- The last link before a robot's tool flange. It tilts in a fork and holds the drive that spins the flange.
- Datum: where tilt axis (y) and flange axis (x, toward the tool) cross.
- Fork: inner faces at y = −145 and 140.
- Left: the tilt reducer's output, 206 mm across, bolts on at y = 99 with twelve M12 on a 160 circle; 7.5 kN·m at peak. Its case, 250 across, reaches in to y = 110.
- Right: a ball bearing, 150 outside and 24 wide, near y = −125. The motor's cables come in through it.
- Front: a reducer with a 200 pilot, its flange bolted at x = 188 with sixteen M10 on 219.
- Its motor: 130 square, 245 long, pilot 110, face at x = 108, pointing back, with sockets that reach 91 below the axis. It must come out for service.
- Load: 500 kg at x = 260.
- Stop: a 48 mm buffer, on a pin pressed into the fork from outside at x = −148, reaches in to y = −125. Travel is ±120°, and the body meets it 5° later.
- Spray, dust; 150 a year.
- Also: grease in and out for the front reducer, 8 mm pin holes for mastering both axes, and a zero mark for the tilt.

The motor is the longest thing inside, so the body is built round it. From its face at x = 108 it reaches back to −137, and the rear face lies at −146. An opening there, 136 × 204 mm, lets it out, and a gasketed hatch closes it.

Ductile iron, sand-cast with a core from each of the four open faces, makes a hollow drum with 20 mm walls. A 22 mm web between motor and front reducer carries the motor. Toward the right bearing the core from that side thins it to 8 mm. Ended at y = −60, that core would leave only 2 mm of iron outside the motor's O-ring; it ends at y = −66, where it still meets the drum's, and leaves 8 mm. Motor and reducer share the flange axis, so no gears are needed between them.

The machined faces at y = −140 and 135 leave the fork 5 mm on each side. The boss round the right bearing is only 121 mm in radius beside the buffer, so it passes by 3 mm. The wider nose is round about the flange axis, and alone it would meet the buffer on a slant: 7.5 kN·m would push, at a lever of 68 mm, with about 110 kN across the pin and 140 kN along it, friction apart, which can drive the pin out of the fork. So the nose has a cast dog, out to y = −140 and to 165 mm from the tilt axis, with a flat above and one below, both parallel to that axis. They meet the buffer squarely at 125°, where 7.5 kN·m pushes, at a lever of 148 mm, with 51 kN across the pin and nothing along it. On the buffer's side of each flat the nose is cut back to y = −120, 5 mm clear of the pin. The dog's face is milled together with that of the right bearing's boss; its flats stay as cast. The right bearing's seat is deeper than the bearing, so the reducer alone sets the body sideways.

The model, in CadQuery:

```python
"""Wrist body."""

import math
import cadquery as cq

STOCK = 3
METRIC = {5: 0.8, 6: 1, 8: 1.25, 10: 1.5, 12: 1.75}  # coarse pitches
PORT, PORT_PITCH = 12, 1.5  # the thread of the grease plugs
DOWEL = (8, 20)
ZERO_PIN = 8
RECESS = (5.4, 1.55)  # for a 2 mm O-ring round a pilot: on its diameter, and deep
RING_LEAD = 4
RING_SLOPE = 30


def light_seat(bearing):
    """The bore, K7, of a ball bearing whose inner ring is tight: the outer ring finds its own place along it."""
    return bearing[1] - 0.01


def ring(diameter, count, first=0):
    return [(diameter / 2 * math.cos(a), diameter / 2 * math.sin(a)) for a in (math.radians(first + 360 * k / count) for k in range(count))]


def grid(width, height):
    return [(a * width / 2, b * height / 2) for a, b in ((1, 1), (-1, 1), (-1, -1), (1, -1))]


def between(screws):
    """The place on a screw circle's first axis, midway between two screws."""
    return round(math.hypot(*screws[0]), 1), 0


MOTOR_PILOT, MOTOR_CIRCLE, MOTOR_SCREW = 110, 145, 8
MARK_SCREWS = [(-16, 0), (16, 0)]
MARK_SUNK = 4  # a zero mark that something passes lies in a milled seat
RIGHT_R = 166
CARRIER_5 = 206
OUTPUT_5 = 99
CARRIER_5_SCREWS = ring(160, 12, 15)
ZERO_5_Y, ZERO_6_X, WRIST_MARK_Z = 108, 198, 16  # the pin holes in the wrist body
SUPPORT_BEARING = (100, 150, 24)
WRIST_R, WRIST_Y, WRIST_BACK, NOSE_R, SEAT_6, MOTOR_6_X = 160, (-140, 135), -146, 148, 188, 108
CASE_6 = 200
FLANGE_6 = 238
OUTPUT_6 = 236
FLOOR_6 = 130
WRIST_PORT = (121, 156.4)
RING_6 = ring(219, 16, 360 / 32)
WRIST_HATCH = (136, 204, 12)
WRIST_HATCH_SCREWS = [*grid(162, 160), *grid(68, 222), *ring(162, 2)]
WAYS = {"+X": ((1, 0, 0), (0, 1, 0)), "-X": ((-1, 0, 0), (0, 1, 0)), "+Y": ((0, 1, 0), (1, 0, 0)), "-Y": ((0, -1, 0), (1, 0, 0)),
        "+Z": ((0, 0, 1), (1, 0, 0)), "-Z": ((0, 0, -1), (1, 0, 0))}


def facing(way, x=0, y=0, z=0):
    """The plane through x, y, z that looks that way."""
    return cq.Plane(origin=(x, y, z), xDir=WAYS[way][1], normal=WAYS[way][0])


def outline(plane, corners):
    """A closed wire on the plane through corners (a, b), rounded where they are (a, b, radius)."""
    points, runs = [cq.Vector(c[0], c[1]) for c in corners], []
    for k, (p, c) in enumerate(zip(points, corners)):
        if len(c) < 3:
            runs.append((p, None, p))
            continue
        back, on = (points[k - 1] - p).normalized(), (points[(k + 1) % len(points)] - p).normalized()
        half = back.getAngle(on) / 2
        leg = c[2] / math.tan(half)
        runs.append((p + back * leg, p + (back + on).normalized() * (c[2] / math.sin(half) - c[2]), p + on * leg))
    wire = cq.Workplane(plane).moveTo(runs[-1][2].x, runs[-1][2].y)
    for start, middle, end in runs:
        wire = wire.lineTo(start.x, start.y)
        if middle is not None:
            wire = wire.threePointArc((middle.x, middle.y), (end.x, end.y))
    return wire.close()


def oblong(plane, width, height, radius, at=(0, 0)):
    return outline(plane, [(at[0] + a, at[1] + b, radius) for a, b in grid(width, height)])


def disc(plane, diameter):
    return cq.Workplane(plane).circle(diameter / 2)


def block(x0, x1, y0, y1, z0, z1):
    return cq.Workplane("XY").box(x1 - x0, y1 - y0, z1 - z0, centered=False).translate((x0, y0, z0))


def spun(corners, plane):
    """A half section (radius, height) revolved about the plane's normal."""
    section = cq.Plane(origin=plane.origin, xDir=plane.xDir, normal=plane.xDir.cross(plane.zDir))
    return outline(section, corners).revolve(360, (0, 0), (0, 1))


def seat(at, d, depth, lead=1, slope=45):
    """A bore with a lead-in at the angle of slope."""
    r, top, flare = d / 2, 1, lead * math.tan(math.radians(slope))
    mouth = [(r, -lead), (r + flare, 0), (r + flare, top)] if lead else [(r, top)]
    return spun([(0, top), (0, -depth), (r, -depth), *mouth], at)


def holes(at, points, d, drill, depth, full, over=0):
    """Drilled holes, opened out to d (a thread's major diameter, or reamed) to the depth of full."""
    r, core, top = d / 2, drill / 2, over + 1
    hole = spun([(0, top), (0, -depth - 0.6 * core), (core, -depth), (core, -full), (r, -full), (r, top)], cq.Plane.XY()).val()
    return cq.Workplane(at).pushPoints(points).eachpoint(lambda place: hole.moved(place), True)


def tapped(at, points, size, thread):
    pitch = METRIC[size]
    return holes(at, points, size, size - pitch, thread + 2 * pitch, thread)


def reamed(at, points, d, depth, over=0):
    return holes(at, points, d, d - 0.3, depth, depth - 0.5, over)


def port(at, depth, thread):
    return holes(at, [(0, 0)], PORT, PORT - PORT_PITCH, depth, thread, over=2)


def dowel_seat(at, point):
    return reamed(at, [point], DOWEL[0], 12)


def zero_hole(at, depth):
    return reamed(at, [(0, 0)], ZERO_PIN, depth, over=2)


WRIST_PAD = cq.Plane(origin=(RIGHT_R + 12, WRIST_Y[0] + 4, WRIST_MARK_Z), xDir=(0, 0, 1), normal=(0, -1, 0))
WRIST_MARK = cq.Plane(origin=(RIGHT_R + 12, WRIST_Y[0] + 4 + MARK_SUNK, WRIST_MARK_Z), xDir=(0, 0, 1), normal=(0, -1, 0))


def wrist_skin():
    right, left = WRIST_Y[0] - STOCK, WRIST_Y[1] + STOCK
    skin = spun([(0, right), (118, right, 6), (122, -118, 10), (WRIST_R, -84, 40), (WRIST_R, left, 8), (0, left)], facing("+Y"))
    nose = (
        spun([(0, 10), (NOSE_R + 14, 10), (NOSE_R + 14, 80, 150), (NOSE_R, SEAT_6 - 6, 14), (135, SEAT_6 + 6), (133, OUTPUT_6 - 9), (0, OUTPUT_6 - 9)], facing("+X"))
        .intersect(block(0, 300, WRIST_Y[0] + 4, left - 4, -200, 200))
        .cut(block(0, 120, -200, -120, -200, 200))  # lets the stop buffer pass beside the dog
    )
    # the stop's dog: each flat lies 24, the buffer's radius, off the ray at 55 degrees on which the buffer stands when they meet
    dog = outline(facing("-Y", y=right), [(29.3, 0), (113, -119.5, 3), (160, -40), (160, 40), (113, 119.5, 3)]).extrude(right + 90)
    return (
        skin.union(nose)
        .union(dog)
        .union(oblong(WRIST_PAD, 60, 52, 5, (0, -18)).extrude(-14))  # the zero mark's pad, which runs on to the flange
        .union(oblong(facing("-X", -60), 186, 244, 24).extrude(-WRIST_BACK - 60 + STOCK))
        .cut(block(-200, WRIST_BACK - STOCK, -200, 200, -200, 200))
    )


def wrist_room():
    return (
        disc(facing("-Y", y=69), 2 * WRIST_R - 40).extrude(138)
        .intersect(block(WRIST_BACK + 18, MOTOR_6_X - STOCK, -200, 200, -200, 200))
        .union(oblong(facing("+X", WRIST_BACK - 20), *WRIST_HATCH).extrude(MOTOR_6_X - STOCK - WRIST_BACK + 20 - 0.5))
        .union(spun([(0, 60), (52, 60), (52, FLOOR_6), (CASE_6 / 2 - STOCK, FLOOR_6), (CASE_6 / 2 - STOCK, SEAT_6 + STOCK), (121, SEAT_6 + STOCK), (121, 250), (0, 250)], facing("+X")))
        .union(spun([(0, 66), (122, 66), (112, 98, 12), (64, 104), (64, 165), (0, 165)], facing("-Y")))
        .union(spun([(0, OUTPUT_5 + STOCK), (CARRIER_5 / 2 - STOCK, OUTPUT_5 + STOCK), (CARRIER_5 / 2 - STOCK, OUTPUT_5 + 7), (130, OUTPUT_5 + 7, 3), (130, 170), (0, 170)], facing("+Y")))
    )


front, back, right, motor = facing("+X", SEAT_6), facing("-X", WRIST_BACK), facing("-Y", y=WRIST_Y[0]), facing("-X", MOTOR_6_X)
carrier = facing("+Y", y=OUTPUT_5)

wrist = wrist_skin().cut(wrist_room())

# faces and bores
wrist = (
    wrist
    .cut(seat(facing("+X", SEAT_6 + STOCK), FLANGE_6 + 3, STOCK, lead=0))  # flange recess
    .cut(seat(front, CASE_6, 56, RING_LEAD, RING_SLOPE))  # reducer bore
    .cut(seat(facing("+X", FLOOR_6), MOTOR_PILOT, 27, lead=0))  # motor pilot
    .cut(oblong(back, 250, 290, 41).extrude(STOCK + 2))  # hatch face
    .cut(oblong(motor, 135, 200, 41).extrude(STOCK + 3))  # motor face
    .cut(disc(facing("-X", MOTOR_6_X + RECESS[1]), MOTOR_PILOT + RECESS[0]).extrude(RECESS[1] + 2))  # O-ring recess
    .cut(disc(right, 340).extrude(STOCK + 2))  # support and dog face
    # the bearing lies 2 inside the face, with 1.5 spare behind it: the tilt reducer alone sets the body
    .cut(seat(right, light_seat(SUPPORT_BEARING), SUPPORT_BEARING[2] + 3.5))
    .cut(disc(facing("+Y", y=WRIST_Y[1]), 330).extrude(STOCK + 2))  # hub face
    .cut(seat(facing("+Y", y=OUTPUT_5 + 7), CARRIER_5, 7))  # carrier seat
    .cut(oblong(WRIST_MARK, 64, 24, 11).extrude(MARK_SUNK + 2))  # zero mark's seat
)

# holes
wrist = (
    wrist
    .cut(tapped(front, RING_6, 10, 21))  # reducer screws
    .cut(tapped(back, WRIST_HATCH_SCREWS, 6, 12))  # hatch screws
    .cut(tapped(motor, ring(MOTOR_CIRCLE, 4, 45), MOTOR_SCREW, 13))  # motor screws
    .cut(port(facing("+Z", WRIST_PORT[0], 0, WRIST_PORT[1]), 106, 16))  # grease ports
    .cut(port(facing("-Z", WRIST_PORT[0], 0, -WRIST_PORT[1]), 106, 16))
    .cut(tapped(WRIST_MARK, MARK_SCREWS, 5, 10))  # zero mark screws
    .cut(tapped(carrier, CARRIER_5_SCREWS, 12, 18))  # carrier screws
    .cut(dowel_seat(carrier, between(CARRIER_5_SCREWS)))
    .cut(dowel_seat(front, between(RING_6)))
    .cut(zero_hole(facing("+Z", 0, ZERO_5_Y, WRIST_R), 10))
    .cut(zero_hole(facing("+Z", ZERO_6_X, 0, 135), 8))
)

result = wrist
```
